This part covers the floor frame of a palletizing station and carries what stands there. Origin on the column's axis, x toward the front.

- Frame: rails with outer faces at y ±428 and 50 mm wide tops; rear face x −895; a cross beam begins at x 678. M6 threads in the rails at y ±403, x −750 to 600 in steps of 270.
- Column base, bolted through to the frame: eight M16 at x ±140, y ±30 and ±90.
- Cabinet, about 40 kg, side walls at y ±360: M6 screws from above at x −810 and −540, y ±310. Leads rise into it at (−600, 0) and (−600, −235).
- Valve: M6 screws from above at (540, −94) and (540, −26).
- Leads pass down at (220, −100) in a Ø24 grommet.
- Earth: an M6 stud welded to the underside at (−822, −100), for a wire from the frame.
- No nut can be held from below. Mass counts. 300 a year.

Most of the load bypasses this part. The column's bolts go through to the frame and only squeeze the sheet, and the cabinet's side walls come down 18 mm from the rails' tops. So 1.5 mm S235 is enough, laser cut and left flat.

The sheet measures 1,568 × 846. It stops 5 mm short of the frame's edge at the rear and at both sides, and meets the cross beam in front. Twelve clearance holes fix it to the rails.

Cabinet and valve are screwed from above with nobody below, so their six holes are 8.7 mm wide for pressed-in M6 nuts. The column's eight holes are plain 17.5 mm clearance.

Two windows save about 2 kg: 200 × 280 under the column and 250 × 540 under the cabinet. The second also lets both leads rise into the cabinet, so they need no holes of their own here.

The earth stud needs no hole either. It is welded on 22 mm behind the second window, and its foot is masked from the paint.

The part in FreeCAD (millimetres):

```python
"""Deck."""

import FreeCAD as App
import Part
from FreeCAD import Vector

BEAM_W = 50
DECK_T = 1.5
FRAME_HALF, FRAME_REAR, FRAME_FRONT = 428, -895, 678
DECK_SCREWS = [(-750 + 270 * k, s * (FRAME_HALF - BEAM_W / 2)) for k in range(6) for s in (-1, 1)]
BEARER_X = 140
COLUMN_BOLTS = [(x, y) for x in (-BEARER_X, BEARER_X) for y in (-90, -30, 30, 90)]
FRAME_WAY_D = 24  # the hole for the leads' grommet
CAB_SCREWS = [(x, y) for x in (-810, -540) for y in (-310, 310)]
VALVE_AT = (540, -60)
DECK_WAY = (220, -100)
METRIC = {3: (0.5, 2.5, 3.4, 5.5, 2.5), 4: (0.7, 3.3, 4.5, 7, 3), 5: (0.8, 4.2, 5.5, 8.5, 4), 6: (1, 5, 6.6, 10, 5), 8: (1.25, 6.8, 9, 13, 6),
          12: (1.75, 10.2, 13.5, 18, 10), 16: (2, 14, 17.5, 24, 14), 20: (2.5, 17.5, 22, 30, 17)}
CLINCH = {4: (5.4, 7.9, 2), 5: (6.4, 8.7, 2), 6: (8.7, 11, 4)}  # hole, body, height


def oblong(length, width, t, radius=0, origin=(0, 0, 0)):
    corner = Vector(*origin) - Vector(length / 2, width / 2, 0)
    box = Part.makeBox(length, width, t, corner)
    if radius:
        upright = [e for e in box.Edges if e.BoundBox.ZLength > t / 2]
        box = box.makeFillet(radius, upright)
    return box


def plain(at, d, depth):
    return Part.makeCylinder(d / 2, depth, Vector(*at))


def clearance(at, m, depth):
    return plain(at, METRIC[m][2], depth)


def clinch_hole(at, m, t):
    return plain(at, CLINCH[m][0], t)


VALVE_SCREWS = [(VALVE_AT[0] + x, VALVE_AT[1] + y) for x, y in ((0, -34), (0, 34))]

holes = [clearance((*s, 0), 6, DECK_T) for s in DECK_SCREWS]
holes += [clearance((*s, 0), 16, DECK_T) for s in COLUMN_BOLTS]
holes += [clinch_hole((*s, 0), 6, DECK_T) for s in CAB_SCREWS + VALVE_SCREWS]
holes.append(plain((*DECK_WAY, 0), FRAME_WAY_D, DECK_T))
windows = [oblong(200, 280, DECK_T, 20), oblong(250, 540, DECK_T, 20, (-675, 0, 0))]  # under column and cabinet

deck = oblong(FRAME_FRONT - FRAME_REAR - 5, 2 * FRAME_HALF - 10, DECK_T, 0, ((FRAME_FRONT + FRAME_REAR + 5) / 2, 0, 0))
result = deck.cut(holes + windows)
Part.show(result)
```
